A relay socket 6.4 mm wide needs its main body, 500,000 a year. Sizes are in mm from the middle and top face of its 35 mm rail, whose lips are 1 or 1.5 thick; the body must clip on and let go after a 1.7 shift. A relay of 28 x 5 x 15 sits 58.6 up, over the rail's middle, above an upright ejector 5.05 wide. Five wires with insulation up to 4.2 across come down at 35°: the lowest faces have their top corners 41.3 out and 34.9 up, two at the left and three at the right, each next one 7.7 further in and 19.3 higher. A lever with a 3.8 bore turns 21.8 left and 58.6 up. Copper bars 0.8 thick, springs, pushers and a circuit board go in from one side, which a 0.7 snap-on cover closes. Wires are pulled with 50 N, in air of up to 60 °C; the plastic must resist flame.

I mould it in flame-retardant PA6 as a tray 5.0 mm deep with a 0.7 mm back, so that ribs, posts and seats all draw across the width. The wires at each end are parallel, so one slide per end forms their funnels. A 4.2 mm pocket leaves only 0.6 to 0.7 mm of tray in front of it, so the body takes the full 6.4 mm there.

The rail latch is part of the body: a beam on three blades 0.8 mm thick. They run up into slots, which makes the shortest 13.2 mm long, and the 1.7 mm shift strains it by 3 x 0.8 x 1.7 / 13.2² = 2.3%. A stop behind the nose ends the shift. The fixed hook and the nose are stepped for both lips.

A 3.6 mm hollow post carries the lever. Ribs 0.8 mm thick part the live bars, and wells round the edge have ledges for the cover's catches.

CAD program (build123d, mm):

```python
"""Housing. x runs from the rail's middle and z up from the latch beam's underside, so the rail's top face is at z = 6.8; y runs from mid-width to the back."""

from functools import cache
from math import cos, radians, sin, tan
from build123d import *

WIDTH, SKIN, WALL, DRAFT, PLAY, SEAM = 6.4, 0.7, 0.8, 0.6, 0.2, 0.15
FRONT, BACK = -WIDTH / 2, WIDTH / 2
RIM, FLOOR = FRONT + SKIN, BACK - SKIN  # inner faces of cover and housing
BELLY, LEDGE = 12, 22.9
FLANK = [(42.2, BELLY, 4.5), (43.5, LEDGE, 0.3)]
BACK_GATE = (0, 37)
GATE_D = 4.4
GATE_DEPTH = 0.25
SEAT, EDGE, RECESS, LIP_STEP = 6.8, 17.7, 35.5, 0.35
UNDER, UNDER_THICK, HEEL_X = SEAT - 1, SEAT - 1.6, EDGE - RECESS
SOLE = [(-15.4, BELLY), (-14.7, 11.3, 0.5), (-18.4, 7), (-18.4, 6.35), (HEEL_X, 6.2), (HEEL_X, SEAT),
        (13.2, SEAT), (15.2, 9.6), (15.8, 11.4, 0.5), (EDGE, BELLY)]
SEAT_NIB = [(12, SEAT), (15.8, SEAT, 0.4), (15.6, 7.7, 0.5), (13.6, 8.2)]  # bears on the rail's lip over the hook
LATCH_STOP = [(-18.4, 6.35), (-18.8, 6.35), (-19.1, 5.2, 0.2), (-19.75, 5.2, 0.3), (-19.35, 7.3, 0.5), (-16.4, 8.7)]  # the nose meets it after 1.7
HOOK_WEB = [(18, 6.6), (16.9, 7.6, 0.5), (16.9, BELLY + 0.4), (18, BELLY + 0.4)]  # stiffens the hook's neck against a pull on the wires
HOOK_ROOT, HOOK_PEG = [(17.3, 26.1), (17.3, BELLY + 0.5), (19.4, BELLY + 0.5), (22.5, 22.5)], (18.7, 14.5)  # ribs and a boss carry it on inside
HOOK = [(EDGE, BELLY), (EDGE, UNDER - 0.05), (EDGE - LIP_STEP + 0.1, UNDER - 0.12), (EDGE - LIP_STEP, UNDER_THICK), (14.6, 5, 0.5),
        (14.6, 0.4, 0.6), (16, 0.4, 0.6), (15.6, 2), (15.6, 3.7, 0.5), (19, 4.8, 0.3), (19, 7.2, 0.5), (18.5, 8.2, 0.5), (19.7, BELLY)]
LATCH_NOSE = [(-16.05, 3.6, 2), (-16.05, 5, 0.2), (-16.65, 5), (-16.7, 5.6), (-17.15, UNDER), (-17.7, 4.2, 0.5)]  # its top is a wedge that stays sprung under the lip
BEAM = [(-43.8, 0, 1.8), (-18.2, 0, 2), *LATCH_NOSE, (-21.1, 4.2), (-21.3, 3.3), (-39, 3.3), (-39, 4), (-43.8, 4, 0.9)]
PRY_POCKET = [(-42.4, 4.5), (-42.4, 1.5, 0.3), (-40.6, 1.5, 0.3), (-40, 4.5)]
BEAM_POCKET = [(-39.3, 0.7, 0.7), (-18.7, 0.7, 1), (-17.3, 3, 0.3), (-20.6, 3), (-21.4, 2.5), (-39.3, 2.5, 0.7)]
BLADES, BLADE_FOOT, BLADE_T, BLADE_LEAN = (-39, -27.6, -21.3), 3, 0.8, 11
BLADE_ROOT, BLADE_SLOT = 17, 2.7
CORNER, STEP_X, STEP_Z, SLANT = (41.3, 41.7), 7.7, 19.3, 35
INPUTS, OUTPUTS = [(-1, 0), (-1, 1)], [(1, 0), (1, 1), (1, 2)]  # (side, step) of A2, A1 and 12, 11, 14
TERMINALS = INPUTS + OUTPUTS


def polar(centre, radius, angle):
    return centre[0] + radius * cos(radians(angle)), centre[1] + radius * sin(radians(angle))


def uv(u, v, *radius):
    return *polar(polar(CORNER, -u, SLANT), v, SLANT + 90), *radius


def on(terminal, points):
    side, step = terminal
    return [(side * (x - step * STEP_X), z + step * STEP_Z, *radius) for x, z, *radius in points]


def box(x0, x1, z0, z1):
    return [(x0, z0), (x1, z0), (x1, z1), (x0, z1)]


def slanted(points):
    return [uv(*p) for p in points]


def each(points):
    return [on(t, points) for t in TERMINALS]


def spots(point):
    return [p for p, in each([point])]


NOTCH_X, NOTCH_TOP = 39.2, 26.4
NOSE = [(NOTCH_X, LEDGE, 0.5), (NOTCH_X, NOTCH_TOP), (41.2, NOTCH_TOP), uv(0, -7.1, 5), (*CORNER, 0.6)]
SHIELD = [(-1, -2.9), (5.3, -2.9, 0.6), (5.3, -6.9, 1), (1.5, -10.1), (-1, -10.1)]  # the funnel's cheek
BLOCK = 4.1
FUNNEL = 6.9
CLAMP_V = -7.1
ENTRY = [(-1, -7.5, -3, 0.25, 4.4), (5.2, -8.45, -4.18, 0.3, 4.2), (FUNNEL + 0.1, CLAMP_V + 0.1, -4.52, 0.1, 3)]  # mouth, end of the insulation's pocket, throat: u, v from and to, y, width
PROBE_LOW, PROBE_D = 0.5, 1.6
FLARE = tan(radians(11))  # the holes' roofs open toward slides at 45 degrees
CHANNEL_LOW, CHANNEL_HIGH, SHOULDER, STROKE = -2.7, -0.4, 1.5, 2.5
RAIL_V, RAIL_T = -3.7, 0.6  # rails carry the pusher's nose to the end of its stroke
SLIDE_V, SLIDE_END, KEEL = -2.85, 5.4, tan(radians(9.5))  # its shoulders lie on a floor with a sloping groove for its keel
HEAD = [(2.4, -1), (1.8, CHANNEL_HIGH)]  # the pusher's stepped head: width, and how far up in v
PUSHER_HEEL = 8.5
CHAMBER_X, CHAMBER_LOW, CHAMBER_WALL = 30.9, 27.8, 1.2
LIP_H = 1.7
LIP_ROOM = [(31.1, 41.6), (39.3, 41.18), (39.3, 40.35), (38, 39.45), (31.1, 39.45)]
LOOP = (5.7, 0.15)
LOOP_R = 1.8
SPRING_T = 0.32
LOOP_POST_D = 2.7
LOOP_POST_BORE = 1.3
BAY_LEFT, BAY_RIGHT, BAY, BAY_BACK, BAY_WALL, BAY_LIP, TOWER_TOP = -14, 14.3, 65.4, 67.4, 1, 13.3, 80.8
BAY_ROOM = box(BAY_LEFT, BAY_RIGHT, BAY, 82)
BAY_W = 5.2
PIN_GAPS, FIRST_PIN = [3.78, 11.34, 5.04, 5.04], -12.5
PINS = [FIRST_PIN + sum(PIN_GAPS[:n]) for n in range(5)]
PIN_HOLE, PIN_HOLE_Y = [(1.3, BAY + 0.3), (1.3, BAY), (0.6, BAY - 0.5), (0.6, BAY - BAY_WALL - 0.3)], 0.7
DIVIDERS = [x - PIN_GAPS[-1] / 2 for x in PINS[2:]]
TOWER_RECESSES = [(BAY, 69), (70.3, 73)]
BAR_T = 0.8
BAR_R = 0.7
NO_LOW = 52
BAR_Y = FLOOR - BAR_T
BRIDGE_Z = 24.25
BRIDGE_GAP = 1.2
CONTACT_Z = 53.7
BOARD_Y = BAR_Y - BAR_R
BOARD_POSTS, POST_D = [(-27.5, 20.5), (-10, 15.5), (12.7, 24), (-3.6, 39), (-20.2, 52)], 1.6
PIVOT = (-21.8, BAY)
PIVOT_D = 3.6
SWING = 20
TOWER_LEFT, TOWER_R, ROOF = -25.6, 13.9, LEDGE + 2 * STEP_Z
TOE = (-12.5, 62.3)
SPUR, SPUR_ROOT = (-14.6, 66.2), -18.75  # the spur's top stops the open lever, the face above its root the shut one
CAM_R = 12.1
CAM = [polar(PIVOT, 11.3, 58.15), (*polar(PIVOT, CAM_R, 61.5), 0.15), polar(PIVOT, CAM_R, 67), (*polar(PIVOT, CAM_R, 73.8), 0.15)]
EJECTOR_X = (-5.5, DIVIDERS[0] - WALL / 2 - SEAM)
EJECTOR_LOW = 45
EJECTOR_STEP = 64.5
WINDOWS = [((-29, 13.8), 90, 2.1), ((30, 13.8), 90, 2.1), ((-0.5, 8.6), 90, 2.1), ((-16.8, 73.4), 180, 2.2),
           ((-40.9, 19.5), 0, 2.6), ((40.9, 19.5), 0, 2.6),
           *[(p, side * (SLANT - 90), 2) for p, (side, _) in zip(spots(uv(9.9, -9.8)), TERMINALS)]]
WINDOW_W = 1.4
WELL_W = 2.7
LEDGE_Y = 1.9
PEGS = [PIVOT, (-16.7, 69.8), HOOK_PEG]
PEG_D = 1.7


def side_plane(y):
    return Plane.XZ.offset(-y)


def terminal_plane(terminal):
    """x is the terminal's u, z its v."""
    (x, z), (ux, uz), (vx, vz) = on(terminal, [CORNER, uv(1, 0), uv(0, 1)])
    return Plane((x, 0, z), x_dir=(ux - x, 0, uz - z), z_dir=(vx - x, 0, vz - z))


def profile(*outlines):
    with BuildSketch() as sketch:
        for points in outlines:
            turn = sum(a[0] * b[1] - a[1] * b[0] for a, b in zip(points, points[1:] + points[:1]))
            with BuildSketch():
                Polygon(*[p[:2] for p in points[::1 if turn > 0 else -1]], align=None)
                for x, z, radius in (p for p in points if len(p) == 3):
                    fillet(vertices().sort_by_distance((x, z))[0], radius)
    return sketch.sketch


def discs(centres, diameter):
    with BuildSketch() as sketch:
        with Locations(*centres):
            Circle(diameter / 2)
    return sketch.sketch


def ribs(*paths):
    with BuildSketch() as sketch:
        for path in paths:
            with BuildLine():
                Polyline(*path)
                offset(amount=WALL / 2)
            make_face()
    return sketch.sketch


def at_windows(start, end, extra=0):
    """A rectangle at each window, from start to end across it and longer by extra."""
    with BuildSketch() as sketch:
        for middle, angle, length in WINDOWS:
            with Locations(polar(middle, (start + end - WINDOW_W) / 2, angle + 90)):
                Rectangle(length + extra, end - start, rotation=angle)
    return sketch.sketch


def drafted(sketch, start, *ends, angle=DRAFT):
    """A side view extruded from y = start to each end, narrowing as it goes."""
    solids = []
    for face in (side_plane(start) * sketch).faces():
        for end in ends:
            prism = Solid.extrude(face, (0, end - start, 0))
            walls = [f for f in prism.faces() if abs(f.normal_at().Y) < 0.5]
            solids.append(prism.draft(walls, Plane((0, start, 0), z_dir=(0, end - start, 0)), angle) if angle else prism)
    return solids


@cache
def side_wall(bay_edge):
    """The outline that housing and cover share."""
    right = FLANK + [p for t in OUTPUTS for p in on(t, NOSE)]
    left = on(INPUTS[0], FLANK) + [p for t in INPUTS for p in on(t, NOSE)]
    top = [(BAY_RIGHT, TOWER_TOP), (BAY_LIP, 78.2), (BAY_LIP, bay_edge), (BAY_LEFT, bay_edge), (BAY_LEFT, 76),
           (-16, 80), (TOWER_LEFT, 80), (TOWER_LEFT, ROOF)]
    with BuildSketch() as sketch:
        add(profile(SOLE + right + top + left[::-1]))
        with BuildSketch(mode=Mode.SUBTRACT):
            add(profile(box(TOWER_LEFT - 1, BAY_LEFT, 76.5, 81)))
            add(discs([PIVOT], 2 * TOWER_R), mode=Mode.SUBTRACT)
    return sketch.sketch


def blades(width, foot=BLADE_FOOT):
    lean = tan(radians(BLADE_LEAN))
    return profile(*[[(x + (z - BLADE_FOOT) * lean, z) for x, z in box(at - width / 2, at + width / 2, foot, BLADE_ROOT)]
                     for at in BLADES])


def tray():
    return side_wall(BAY_BACK) - blades(BLADE_SLOT, BELLY)


def shields():
    return profile(*each(slanted(SHIELD)))


def bridge_gaps(play=0):
    return profile(*each(box(NOTCH_X - WALL - 0.3 + play, NOTCH_X + PLAY - 2 * play,
                             BRIDGE_Z - BRIDGE_GAP / 2 + play, BRIDGE_Z + BRIDGE_GAP / 2 - play)))


def under_stop(x):
    """Height of the top of the lever's spur when the lever is open."""
    return PIVOT[1] + (SPUR[1] - PIVOT[1]) / cos(radians(SWING)) + (x - PIVOT[0]) * tan(radians(SWING))


def pusher_guides(start, *below):
    """Beside each spring: a rail and a stop for the pusher's nose."""
    stop = PUSHER_HEEL + STROKE
    guide = [(start, RAIL_V), (stop, RAIL_V), (stop, CHANNEL_LOW), (stop + WALL, CHANNEL_LOW), (stop + WALL, RAIL_V - RAIL_T), *below]
    return profile(*each(slanted(guide)))


def rooms():
    """What is hollow in the housing: everything inside its rim but the terminal blocks and ribs"""
    back = CLAMP_V - BAR_T - 0.05
    block = [(-1, 3.4), (6.4, 4.3), (6.4, CHANNEL_HIGH), (SHOULDER, CHANNEL_HIGH), (SHOULDER, SLIDE_V), (SLIDE_END, SLIDE_V),
             (SLIDE_END, RAIL_V), (FUNNEL, RAIL_V), (FUNNEL, back), (12.5, back), (12.5, back - WALL),
             (11.3, back - WALL), (11.3, -11.8), (9, -13), (-1, -10)]
    wall_x, shelf, under_bay = CHAMBER_X - CHAMBER_WALL / 2, LEDGE - WALL / 2, BAY - BAY_WALL
    chamber = box(CHAMBER_X - CHAMBER_WALL, CHAMBER_X, CHAMBER_LOW, LEDGE + STEP_Z)
    shut = SPUR_ROOT + 0.05
    lever_stop = [(BAY_LEFT, 73), (-14.9, 74.95), *CAM, (shut, 76.6), *[(x, under_stop(x), 0.3) for x in (shut, BAY_LEFT)]]
    with BuildSketch() as sketch:
        add(tray())
        offset(amount=-WALL, kind=Kind.INTERSECTION)
        add(profile(box(TOWER_LEFT - 1, 0, ROOF + 0.1, 82), box(0, BAY_RIGHT, BAY, 82)))
        add(bridge_gaps())
        add(profile(*each(slanted(block)), *each(chamber), lever_stop,
                    box(DIVIDERS[0] - WALL / 2, BAY_RIGHT, under_bay, BAY),
                    box(BAY_RIGHT, BAY_RIGHT + CHAMBER_WALL, under_bay, 82),
                    box(TOWER_LEFT - 1, STEP_X + CHAMBER_WALL - CHAMBER_X, ROOF - WALL, ROOF + 0.1),
                    box(BLADES[1] - 1, BLADES[1] + 1.2, BELLY, BLADE_ROOT + WALL),
                    [(17.3, 16.3), *HOOK_ROOT[1:3], (20.6, 16.3)]), mode=Mode.SUBTRACT)
        add(discs(spots(uv(*LOOP)), 2 * LOOP_R + SPRING_T + PLAY))  # the loop's nest takes a pull on the wire
        add(ribs(*each([(wall_x, shelf + STEP_Z), (NOTCH_X - STEP_X, shelf + STEP_Z)]),
                 [(DIVIDERS[0], under_bay), (DIVIDERS[0], 43.3), (20.9, shelf), (NOTCH_X, shelf)],
                 [(DIVIDERS[1], under_bay), (DIVIDERS[1], 48.5), (11.9, shelf + STEP_Z), (wall_x, shelf + STEP_Z)],
                 [(DIVIDERS[2], under_bay), (DIVIDERS[2], NO_LOW - 0.55), (wall_x - STEP_X, NO_LOW - 0.55)], HOOK_ROOT,
                 *[on(t, [(wall_x, shelf), (NOTCH_X, shelf)]) for t in INPUTS]), mode=Mode.SUBTRACT)
        add(at_windows(-WALL, WELL_W + WALL, 2 * WALL), mode=Mode.SUBTRACT)
    return sketch.sketch


def entries(terminal):
    """Wire funnel, pusher hole and probe hole of one terminal."""
    frame = terminal_plane(terminal)
    face = Plane(frame.origin, x_dir=frame.z_dir, z_dir=frame.x_dir)
    with BuildPart() as holes:
        for u, low, high, y, width in ENTRY:
            with BuildSketch(face.offset(u)), Locations(((low + high) / 2, y * face.y_dir.Y)):
                RectangleRounded(high - low, width, 0.6)
        loft(ruled=True)
        for width, top in HEAD:
            for u in (-1, SHOULDER + 0.1):
                with BuildSketch(face.offset(u)), Locations((CHANNEL_LOW, 0)):
                    Rectangle(top - CHANNEL_LOW + (SHOULDER - u) * FLARE, width + PLAY, align=(Align.MIN, Align.CENTER))
            loft(ruled=True)
        for u, height in ((-1, 1.2), (SLIDE_END + 0.1, 1)):
            with BuildSketch(face.offset(u)), Locations((CHANNEL_LOW - u * KEEL, 0)):
                Rectangle(height, HEAD[0][0] + PLAY, align=(Align.MIN, Align.CENTER))
        loft(ruled=True)
        for u in (-1, BLOCK + 0.2):
            with BuildSketch(face.offset(u)), Locations((PROBE_LOW, 0)):
                Circle((PROBE_D + (BLOCK - u) * FLARE) / 2, align=(Align.MIN, Align.CENTER))
        loft(ruled=True)
    return holes.part


def rear_pockets():
    """Room for the barbs, open to the back"""
    return drafted(at_windows(0, WELL_W), BACK, LEDGE_Y)


left, between = EJECTOR_X[0] - SEAM, (PINS[0] + PINS[1]) / 2
funnels = [[(x + dx, z) for dx, z in PIN_HOLE] + [(x - dx, z) for dx, z in PIN_HOLE[::-1]] for x in PINS]
with BuildPart() as housing:
    with BuildSketch(mode=Mode.PRIVATE) as foot:
        add([blades(BLADE_T), profile(HOOK, BEAM)])
        fillet([v for v in foot.vertices() if v.Y < UNDER_THICK and min(abs(v.X - x) for x in BLADES) < 1], 0.6)
    with BuildSketch(mode=Mode.PRIVATE) as body:
        add([tray(), profile(SEAT_NIB, LATCH_STOP, HOOK_WEB), foot.sketch])
        fillet(body.vertices().filter_by(lambda v: abs(v.Y - BLADE_ROOT) < 0.01), 0.4)
    add(drafted(body.sketch, RIM, BACK))
    add(drafted(foot.sketch - profile(box(-NOTCH_X, NOTCH_X, BELLY - PLAY, LEDGE)), RIM, FRONT))
    add(drafted(blades(BLADE_SLOT - 1, BELLY - PLAY), RIM, RIM + PLAY), mode=Mode.SUBTRACT)  # clear of the cover
    add(drafted(profile(PRY_POCKET), FRONT, BACK - WALL), mode=Mode.SUBTRACT)
    add(drafted(shields() & side_wall(BAY), RIM, FRONT))
    add(drafted(rooms(), RIM, FLOOR), mode=Mode.SUBTRACT)
    add(drafted(profile(*each(LIP_ROOM)), RIM, RIM + LIP_H + 0.1), mode=Mode.SUBTRACT)
    add(drafted(profile(BAY_ROOM), RIM, BAY_W / 2), mode=Mode.SUBTRACT)
    add(drafted(profile(*[box(BAY_RIGHT - 1, BAY_RIGHT + 0.35, *z) for z in TOWER_RECESSES]), RIM, 0.8), mode=Mode.SUBTRACT)
    # the pin holes open toward the cover, whose shelf is the front of the bay's floor
    add(drafted(profile(box(EJECTOR_X[1], BAY_RIGHT, BAY - BAY_WALL - 0.05, BAY + 1)), RIM, PIN_HOLE_Y), mode=Mode.SUBTRACT)
    # a dimple keeps the gate's scar under the face
    add(drafted(discs([BACK_GATE], GATE_D + 1), FLOOR, FLOOR - GATE_DEPTH, angle=45))
    add(drafted(discs([BACK_GATE], GATE_D), BACK, BACK - GATE_DEPTH, angle=45), mode=Mode.SUBTRACT)
    for face, web in ((FRONT, -WALL / 2), (BACK, WALL / 2)):
        add(drafted(profile(BEAM_POCKET), face, web), mode=Mode.SUBTRACT)
    # hollow posts for the springs and the lever, and holes for the cover's pegs
    add(drafted(discs(spots(uv(*LOOP)), LOOP_POST_D), FLOOR, RIM + PLAY))
    add(drafted(discs([PIVOT], PIVOT_D), FLOOR, RIM))
    add(drafted(discs(spots(uv(*LOOP)), LOOP_POST_BORE) + discs(PEGS, PEG_D + PLAY), RIM, FLOOR), mode=Mode.SUBTRACT)
    # guides and stops of the pushers, seats of the board
    add(drafted(pusher_guides(FUNNEL - 0.5, (FUNNEL - 0.5, RAIL_V - RAIL_T)), FLOOR, BAR_Y))
    add(drafted(discs(BOARD_POSTS, POST_D), FLOOR, BOARD_Y))
    # floor over the coil contacts
    add(drafted(profile(box(BAY_LEFT - 0.3, left - WALL, BAY - BAY_WALL, BAY),
                        box(left - WALL, left, EJECTOR_LOW, EJECTOR_STEP + PLAY)), FLOOR, PLAY))
    rests = [box(*x, EJECTOR_LOW - WALL, EJECTOR_LOW) for x in ((left - WALL, left + 1.3), (EJECTOR_X[1] - 1.2, DIVIDERS[0]))]  # the ejector stands on these two, which leave room for the gate mark on its lower end
    add(drafted(profile(box(left - WALL, left, EJECTOR_LOW, TOE[1] - 3), *rests), FLOOR, RIM))
    add(drafted(profile(box(PINS[0] - 1, PINS[1] + 1, CONTACT_Z - WALL, CONTACT_Z),
                        box(between - SKIN / 2, between + SKIN / 2, CONTACT_Z, BAY - PLAY)), FLOOR, BOARD_Y + 0.1))
    add(drafted(profile(*funnels), 0, FLOOR), mode=Mode.SUBTRACT)
    # wells with a ledge for the cover's barbs
    add(drafted(at_windows(0, WELL_W), RIM, LEDGE_Y - WALL), mode=Mode.SUBTRACT)
    add(drafted(at_windows(WINDOW_W - 0.1, WELL_W - 0.05, -0.2), LEDGE_Y - WALL, LEDGE_Y), mode=Mode.SUBTRACT)
    add(rear_pockets(), mode=Mode.SUBTRACT)
    add([entries(t) for t in TERMINALS], mode=Mode.SUBTRACT)

result = housing.part
```
